An energy chain lies in a sheet-steel tray along a shuttle's track. Cross pieces under the tray hold it to the concrete; design that cross piece.

Measured from the middle of the tray:
- The tray is 145 mm wide outside, with walls 72 mm high and a floor 2 mm thick.
- Its underside lies 8 mm above the concrete, level with its other supports.
- Over each cross piece the tray's floor has a slot 100 mm long across the tray and 10 mm wide, for joining from above.
- One M10 floor anchor on each side. Its hole is drilled with the tray in place, so drill and socket must pass the wall.
- A fitter may step on the tray.
- Indoors, dry. 580 a year.

With nothing to fold and 580 a year, this is a flat S235 blank, laser-cut from 8 mm plate, which sets the tray at its height.

It is 40 mm wide. Under the 10 mm slot that leaves 15 mm of steel on each side, so the slot weld always lands on plate even if the strip is a little out of place.

The length is 250 mm. The two 11 mm holes for M10 anchors are 105 mm from the middle, 32.5 mm outside the tray's wall, which gives a drill and a socket room to stand upright. Beyond each hole 14.5 mm of steel remains.

The plate lies flat on the concrete, so a step on the tray passes straight down and doesn't bend it. The corners have a 3 mm radius.

The part in build123d (millimetres):

```python
"""Tray strip."""

from functools import cache
from build123d import *

BOTH = (-1, 1)
CLEAR = {5: 5.5, 6: 6.6, 8: 9, 10: 11, 12: 13.5, 16: 17.5}
STRIP_L = 250
STRIP_W = 40
STRIP_T = 8
STRIP_HOLE_Y = 105
BED_L = 5390


def outline(plane, corners):
    """A closed outline through corners (u, v) or (u, v, radius)."""
    area = sum(a[0] * b[1] - a[1] * b[0] for a, b in zip(corners, [*corners[1:], corners[0]]))
    with BuildSketch(plane, mode=Mode.PRIVATE) as sketch:
        Polygon(*[c[:2] for c in corners[::1 if area > 0 else -1]], align=None)
        for u, v, *radius in corners:
            if radius:
                fillet(sketch.vertices().sort_by_distance((u, v, 0))[0], radius[0])
    return sketch.sketch


def oblong(plane, u0, u1, v0, v1, *radius):
    return outline(plane, [(u0, v0, *radius), (u1, v0, *radius), (u1, v1, *radius), (u0, v1, *radius)])


def holes(plane, spots, d, depth=None):
    """Holes square to the plane: right through, or so deep below it."""
    with Locations(plane), Locations(*spots):
        Cylinder(d / 2, depth or 2 * BED_L, align=(Align.CENTER, Align.CENTER, Align.MAX if depth else Align.CENTER), mode=Mode.SUBTRACT)


@cache
def make_tray_strip():
    with BuildPart() as p:
        extrude(oblong(Plane.XY, -STRIP_W / 2, STRIP_W / 2, -STRIP_L / 2, STRIP_L / 2, 3), STRIP_T)
        holes(Plane.XY, [(0, s * STRIP_HOLE_Y) for s in BOTH], CLEAR[10])
    return p.part


result = make_tray_strip()
```
